Each motor of a drone stands on a 6 mm round plate ahead of a 4 mm aluminium frame, and a bracket on the frame's outboard face must tie the two together and lead the motor's heat away. Measured aft from the plate's rear face and from the motor's axis, the plate has two M4 countersunk screws 5.5 above and below the axis, 6 out from the frame's middle; two more, 6 inboard, go into a second bracket. M4 bolts pass through the frame on the axis at 14, 48 and 76. A light fairing, 42 across, hangs on an M3 screw from below at 32. Thrust is about 80 N, torque 2.5 N·m and side load 20 N, in salt spray; 40 brackets a year.

The bracket has to conduct heat and hold threads in its end, so it is a thick 6061 plate, laser-cut and then drilled and tapped.

At 8 thick, its middle lies 6 from the frame's middle, in line with the plate's screws. It is 82 long and 20 high, and lies flat on the frame for clamping and heat flow.

Two blind M4 threads, 11.5 deep, enter the front end. The four screws of a motor sit 8.1 from its axis, so 2.5 N·m puts about 77 N across each, which is light for M4. The hole at 14 passes between the two threads with 1.6 of metal to each drilled core.

The three cross holes are 4.5, plain clearance, because the bolt heads bear on this side. An M3 thread 6 deep in the lower edge takes the fairing. The rear corners are rounded by 5.

The model, in CadQuery:

```python
"""Outer mount cheek: the outboard bracket.

x runs aft, and the round plate's rear face lies at x = 642; y runs up from the motor's axis, and z across from the middle of the bracket's thickness.
"""

import cadquery as cq

MOTOR_Y = 636
FIREWALL_T = 6
FIREWALL_SCREW_Z = 5.5
FIREWALL_THREAD = 11.5
TONGUE_H = 20
CHEEK_T = 8
CHEEK_END = 724
MOUNT_SCREW_Y = 656
TIE_BOLTS_Y = (690, 718)
FAIRING_SCREW_Y = 674
FAIRING_THREAD = 6
TONGUE_Y = MOTOR_Y + FIREWALL_T


def mount_cheek_blank():
    return (
        cq.Workplane("XY", origin=(TONGUE_Y, 0, 0))
        .box(CHEEK_END - TONGUE_Y, TONGUE_H, CHEEK_T, centered=(False, True, True))
        .edges("|Z and >X")
        .fillet(5)
    )


def tapped_hole(d, pitch, depth):
    """A blind thread along -z, and the drilled hole under it."""
    core, tip = (d - pitch) / 2, -depth - 2
    return (
        cq.Workplane("XZ")
        .polyline([(0, 0), (d / 2, 0), (d / 2, -depth), (core, -depth), (core, tip), (0, tip - 0.6 * core)])
        .close()
        .revolve(360, (0, 0, 0), (0, 1, 0))
    )


hole = 4.5

part = (
    mount_cheek_blank()
    .faces(">Z")
    .workplane(origin=(0, 0, 0))
    .pushPoints([(MOUNT_SCREW_Y, 0)])
    .hole(hole)
    .faces(">Z")
    .workplane(origin=(0, 0, 0))
    .pushPoints([(y, 0) for y in TIE_BOLTS_Y])
    .hole(4.5)
)

firewall_hole = tapped_hole(4, 0.7, FIREWALL_THREAD).rotate((0, 0, 0), (0, 1, 0), -90)
for k in (1, -1):
    part = part.cut(firewall_hole.translate((TONGUE_Y, k * FIREWALL_SCREW_Z, 0)))

fairing_hole = tapped_hole(3, 0.5, FAIRING_THREAD).rotate((0, 0, 0), (1, 0, 0), 90)
part = part.cut(fairing_hole.translate((FAIRING_SCREW_Y, -TONGUE_H / 2, 0)))

result = part
```
